- Design the forked shoe that a hydraulic ram pushes past a fixed former to bend 4 to 22 mm bar through 90°. Make 3,000 a year.
- Datum: the rod's shoulder and the thrust axis. The rod end is 21.95 mm across and 21 mm long. Its shoulder, 28.5 mm across, pushes with 90 kN. A groove 7 mm wide, 19 mm across its floor, lies 9.5 mm ahead.
- Former: 36 mm wide for thick bar, from 17 mm below the axis to 14 mm above. Its face is 103 mm ahead at rest. 22 mm bar needs a 25 mm gap there.
- Stroke 51 mm; springs return the ram with up to 755 N.
- At 90° each end of the bar presses with 52.3 kN at 45° to the thrust. With friction of 0.2 this spreads the fork by 52.3 × 0.707 × 0.8 = 30 kN a side.
- A flat slideway, 48 mm wide, lies 21.5 mm below the axis. The shoe must not turn.
- Room: nothing behind the shoulder, where a handle stands.
- Outdoors, with loose scale.

Two fork tips push the bar, and two ledges ahead of them carry it while the user lines it up. The fork is 82 mm wide inside, against the 36 + 2 × 22 = 80 mm that former and thickest bar take. The tips end 77.5 mm ahead of the shoulder, which leaves 25.5 mm at rest.

I drop forge it in 42CrMo4 and part the dies level with the ledges, so the tips rise from the parting plane with plain draft. Tip corners of 10 mm radius let the bar slide as it folds, and 22 mm radii ease the fork's throat.

The socket is 22 mm deep for a 21 mm rod end, so the shoulder carries the thrust: 90,000/215 = 420 MPa. That calls for hardened steel. One M6 screw in the rod's groove only has to draw the shoe back.

The throat is loaded harder than the shoulder. Across the middle the socket leaves about 840 mm², with a section modulus of 5,400 mm³ at the throat but only 3,600 mm³ at the back. The spread of 30 kN on a 54 mm lever and half the thrust, 45 kN on 36 mm, add up to 3,240 N·m. At the throat that is 600 MPa in bending, or about 640 MPa with the 30 kN pull. At the back it is 900 MPa of compression, or about 865 MPa once the pull is taken off, and this governs. So I harden and temper the forging to 36–40 HRC, where it yields near 1,000 MPa: a margin of only 1.15.

A flat sole rides 0.5 mm above the slideway and stops the shoe turning.

I accept one weakness: at full stroke the former is 52 mm ahead, and 22 mm bar would reach the throat at 35 mm and pinch.

The model, in CadQuery:

```python
"""Shoe."""

import cadquery as cq


def both_sides(half):
    return half + [(u, -v, *r) for u, v, *r in reversed(half) if v]


ARM_W = 48
SHOE_H = 21
LEDGE_Z = -13
TIP_X = -77.5
LEDGE_X = -99
FORK_IN, FORK_OUT, TIP_R, TIP_BACK_R = 41, 58, 10, 6.5
SOCKET_D, SOCKET_DEEP, SHOE_SCREW_X = 22, 22, -9.5


def outline(points):
    """A face from corners, rounded where they have a radius."""
    sketch = cq.Sketch().polygon([p[:2] for p in points + points[:1]])
    for u, v, radius in (p for p in points if len(p) == 3):
        corner = cq.selectors.NearestToPointSelector((u, v, 0))
        sketch = sketch.vertices(corner).fillet(radius).reset()
    return sketch


def rim(body, way):
    """The edges round the faces that look one way."""
    edges = [edge for face in body.faces().vals() if face.normalAt().dot(cq.Vector(*way)) > 0.3 for edge in face.Edges()]
    return [edge for edge in edges if sum(edge.isSame(other) for other in edges) == 1]


def level(z, way=1):
    return cq.Plane((0, 0, z), (1, 0, 0), (0, 0, way))


def shoe_forging():
    """The shoe as forged, parted level with the ledges that the bar lies on."""
    plan = lambda tip: outline(both_sides([(3, 33, 6), (-15, 47, 40), (-43, FORK_OUT, 30), (tip, FORK_OUT, TIP_BACK_R), (tip, FORK_IN, TIP_R), (-58, FORK_IN, 22), (-35, 20, 22)]))
    tips = [(-110, 18), (-44, 18, 5), (-35, 8, 5), (10, 8), (10, -17), (-42, -17, 5), (-55, -SHOE_H, 5), (-110, -SHOE_H)]  # contact blocks forged on
    ridge = [(y, z, *r) for z, y, *r in both_sides([(SHOE_H, 10, 10), (5.5, 60), (-SHOE_H, 60)])]
    shoe = cq.Workplane()
    for way, tip, draft, side, profile in ((1, TIP_X, 3, "XZ", tips), (1, TIP_X, 3, "YZ", ridge), (-1, LEDGE_X, 5, "XZ", tips)):
        heights = cq.Workplane(side).placeSketch(outline(profile)).extrude(110, both=True)
        lobe = (
            cq.Workplane(level(LEDGE_Z, way))
            .placeSketch(plan(tip))
            .extrude(SHOE_H + 2 - way * LEDGE_Z, taper=draft)
            .intersect(heights)
        )
        shoe = shoe.union(lobe.newObject(rim(lobe, (0, 0, way))).fillet(2.5))

    sole = (  # the sole rides on the slideway
        cq.Workplane(level(LEDGE_Z - 2, -1))
        .center(-16.5, 0)
        .placeSketch(cq.Sketch().rect(27, ARM_W + 8).vertices().fillet(6).reset())
        .extrude(SHOE_H + LEDGE_Z - 2, taper=30)
    )
    shoulder = cq.Plane((-22, -32, 13.7), (1, 0, 0), (0, -13, 42))  # a raised oval rim on the near side
    oval = cq.Workplane(shoulder).slot2D(32, 19, 35).extrude(2, taper=25)
    recess = cq.Workplane(shoulder).workplane(offset=0.8).slot2D(26, 13, 35).extrude(2, taper=-25)
    return shoe.union(sole).union(oval).cut(recess)


shoe = (
    shoe_forging()
    .cut(cq.Workplane("YZ").rect(200, 200).extrude(20))
    .cut(cq.Workplane("YZ").circle(SOCKET_D / 2).extrude(-SOCKET_DEEP))
    .edges(cq.selectors.NearestToPointSelector((0, 0, 0)))
    .chamfer(0.6)
    .cut(cq.Workplane(level(SHOE_H)).center(SHOE_SCREW_X, 0).circle(6 / 2).extrude(-SHOE_H))
)

result = shoe
```
